- Carries one motor of a quadcopter; 60,000 a year.
- Datum: craft centre, x outward along the arm, in mm. Four arms meet there at right angles.
- Root: lies between two flat plates that end near x = 58, with M3 bolts at x = 33.9 and 45.3. A 5.7 mm screw head hangs from the upper plate at x = 21.6. The arm must slide out past it.
- Motor at x = 234.8: base 32 across, four M3 on a 19 circle at 45° to the arm, and a 9 mm opening for the shaft's end.
- Brace on one side: M3 bolts at (145, 14.1) and (157, 14.1). Two of the four arms need it on the other side.
- Leg underneath: 4 mm pegs, 6 long, at x = 133 and 168.
- Load: 40 N upward at the motor, or about 66 N at the leg in a hard landing. Dry, up to 40 °C.

Bending at the root decides this part. I use 7 mm phenolic laminate, routed flat. At the outer root bolt the arm is 19.6 mm wide, less a 3.2 mm hole. There 40 N x 189.5 mm gives 57 MPa. Common grades break from roughly 100 MPa, so the factor against breaking is about 1.7. A 5 mm arm would see 111 MPa and could break. A hard landing bends the root about as much.

The moment falls outward, so the width tapers from 20 to 13 mm, which also blocks less of the propeller's air. It ends in a 34 mm round pad under the motor.

The root is mitred to meet its neighbours and forked 6.5 mm wide, so it slides past the hanging screw head. A lug on one side carries the two brace bolts. As the arm is flat with plain through holes, turning it over puts the lug on the other side, and one outline serves all four places. The peg holes are 4.2 mm. Its weakness is flexibility: the motor rises about 20 mm at full load.

The model, in FreeCAD:

```python
"""Arm."""

import math
import FreeCAD as App
import Part
from FreeCAD import Vector

ARM_T = 7
M3_HOLE = 3.2
MOTOR_XY = 166
MOTOR_R = MOTOR_XY * math.sqrt(2)
MID_POST = 32
STACK = 30.5  # standard square of controller stacks and video transmitters
ROOT_BOLT = 24  # x and y of the inner arm bolts
ARM_ROOT_W, ARM_TIP_W = 20, 13
ARM_TAPER = (35, 205)
ARM_MITRE = 0.2  # the four mitred roots stop this short of the middle
PAD_D, PAD_BLEND = 34, 22
SHAFT_HOLE = 9
FORK_W = 6.5  # the forked root slides out past the stack screw's head
LUG_EDGE, LUG_R = 19.5, 5
PEG_X, PEG_HOLE = (133, 168), 4.2  # for the leg's pegs
BRACE_OUT = 125.5
BRACE_IN = 108
BRACE_CLEAR = 9  # its ends stand this far from the arm's middle
BRACE_BOLTS = [(121, 101), (112.5, 92.5)]
MOTOR_BOLTS = 19


def rounded(corners):
    """A face through corners (x, y, radius)."""
    points = [Vector(x, y, 0) for x, y, r in corners]
    arcs = []
    for i, p in enumerate(points):
        r = corners[i][2]
        back = (points[i - 1] - p).normalize()
        ahead = (points[(i + 1) % len(points)] - p).normalize()
        half = back.getAngle(ahead) / 2
        reach = r / math.tan(half)
        middle = p + (back + ahead).normalize() * (r / math.sin(half) - r)
        arcs.append((p + back * reach, middle, p + ahead * reach))
    edges = []
    for i, (start, middle, end) in enumerate(arcs):
        edges.append(Part.Arc(start, middle, end).toShape())
        following = arcs[(i + 1) % len(arcs)][0]
        if (following - end).Length > 1e-6:  # the pad's end arcs meet without a line
            edges.append(Part.LineSegment(end, following).toShape())
    return Part.Face(Part.Wire(edges))


def on_arm(x, y):
    """A place on the rear right arm, in the arm's own axes."""
    return (x + y) / math.sqrt(2), (x - y) / math.sqrt(2)


def arm_width(x):
    return ARM_ROOT_W + (ARM_TIP_W - ARM_ROOT_W) * (x - ARM_TAPER[0]) / (ARM_TAPER[1] - ARM_TAPER[0])


def hole(x, y, diameter):
    return Part.makeCylinder(diameter / 2, ARM_T + 2, Vector(x, y, -1))


root, tip = ARM_ROOT_W / 2, ARM_TIP_W / 2
inner, outer = BRACE_IN * math.sqrt(2), BRACE_OUT * math.sqrt(2)  # the lug follows the brace's edges
near, far = inner - BRACE_CLEAR, outer - BRACE_CLEAR
lug = [(far + 2, arm_width(far + 2) / 2, LUG_R), (outer - LUG_EDGE, LUG_EDGE, 3), (inner - LUG_EDGE + 3, LUG_EDGE, 2), (near - 7, arm_width(near - 7) / 2, LUG_R)]
neck = [(ARM_TAPER[1], tip, PAD_BLEND), (MOTOR_R - PAD_D / 4, PAD_D / 2, PAD_D / 2), (MOTOR_R + PAD_D / 2, PAD_D / 2, PAD_D / 2)]
fork = [(FORK_W / 2 + ARM_MITRE, FORK_W / 2, 1), (STACK / math.sqrt(2) + FORK_W / 2, FORK_W / 2, 3)]
shoulder = [(ARM_TAPER[0], root, 50), (root + ARM_MITRE, root, 2)] + fork
outline = rounded([(x, -y, r) for x, y, r in shoulder[::-1] + neck] + neck[::-1] + lug + shoulder)

holes = [hole(*on_arm(*bolt), M3_HOLE) for bolt in [(ROOT_BOLT, ROOT_BOLT), (MID_POST, MID_POST)] + BRACE_BOLTS]
holes += [hole(x, 0, PEG_HOLE) for x in PEG_X]
holes.append(hole(MOTOR_R, 0, SHAFT_HOLE))
for angle in (45, 135, 225, 315):
    a = math.radians(angle)
    holes.append(hole(MOTOR_R + MOTOR_BOLTS / 2 * math.cos(a), MOTOR_BOLTS / 2 * math.sin(a), M3_HOLE))

arm = outline.extrude(Vector(0, 0, ARM_T)).cut(holes)

result = arm.removeSplitter()
Part.show(result)
```
